- A short fixed axle for the free end of a cleaning roller.
- It stands on the inner face (datum) of a 4 mm end plate, which has a 4.5 mm hole on the roller's axis.
- The roller brings a 608 bearing: 8 mm bore, 12.5 mm inner ring, 7 mm wide. Its near face lies 3 mm from the datum.
- The roller needs at least 1 mm of free movement toward the plate.
- Cleaning staff pull plate and axle off together by hand, so the bearing must slip off.
- Load: 18 N running; allow 100 N for a knock.
- Water and detergent.
- 4,000 a year.

Staff have to draw this axle out of a wet bearing by hand, so it must neither rust nor grip. I turn it from 303 stainless, which cuts cleanly, and make the journal 7.96 mm for the 8 mm bore.

A collar 12 mm across and 1.5 mm thick seats it on the plate. It is smaller than the bearing's inner ring, so it can't rub on the seal. It also leaves 1.5 mm for the roller to move.

The stub is 10.5 mm long in all, which just passes the bearing's far face at 10 mm. A 0.5 mm chamfer helps it find the bore.

An M4 thread runs right through, so one screw from outside the plate holds it. The knock of 100 N at the bearing's middle, 5 mm out from the collar, gives about 11 MPa in the hollow journal.

The model, in build123d:

```python
"""Idler stub."""

import math
from build123d import *

def outline(corners, plane=Plane.XY, closed=True):
    """A wire through corners (u, v) or (u, v, radius)."""
    count, ends, edges = len(corners), [], []
    for k, corner in enumerate(corners):
        here, radius = Vector(*corner[:2]), corner[2] if len(corner) > 2 else 0
        if not radius:
            ends.append((here, None, here))
            continue
        a, b = ((Vector(*corners[(k + i) % count][:2]) - here).normalized() for i in (-1, 1))
        half = math.acos(a.dot(b)) / 2
        ends.append((here + a * radius / math.tan(half), here + (a + b).normalized() * (radius / math.sin(half) - radius), here + b * radius / math.tan(half)))
    for k, (start, middle, end) in enumerate(ends):
        if middle is not None:
            edges.append(Edge.make_three_point_arc(*map(plane.from_local_coords, (start, middle, end))))
        following = ends[(k + 1) % count][0]
        if (closed or k < count - 1) and (following - end).length > 1e-6:
            edges.append(Edge.make_line(*map(plane.from_local_coords, (end, following))))
    return Wire(edges)


def turned(profile):
    """The solid of a half section (radius, z) about z."""
    return Solid.revolve(Face(outline(profile, Plane.XZ)), 360, Axis.Z)


STUB_COLLAR = 1.5
STUB_L = 10.5
STUB_D = 7.96

with BuildPart() as stub:
    add(turned([(2, 0), (6, 0), (6, STUB_COLLAR), (STUB_D / 2, STUB_COLLAR), (STUB_D / 2, STUB_L - 0.5), (STUB_D / 2 - 0.5, STUB_L), (2, STUB_L)]))

result = stub.part
```
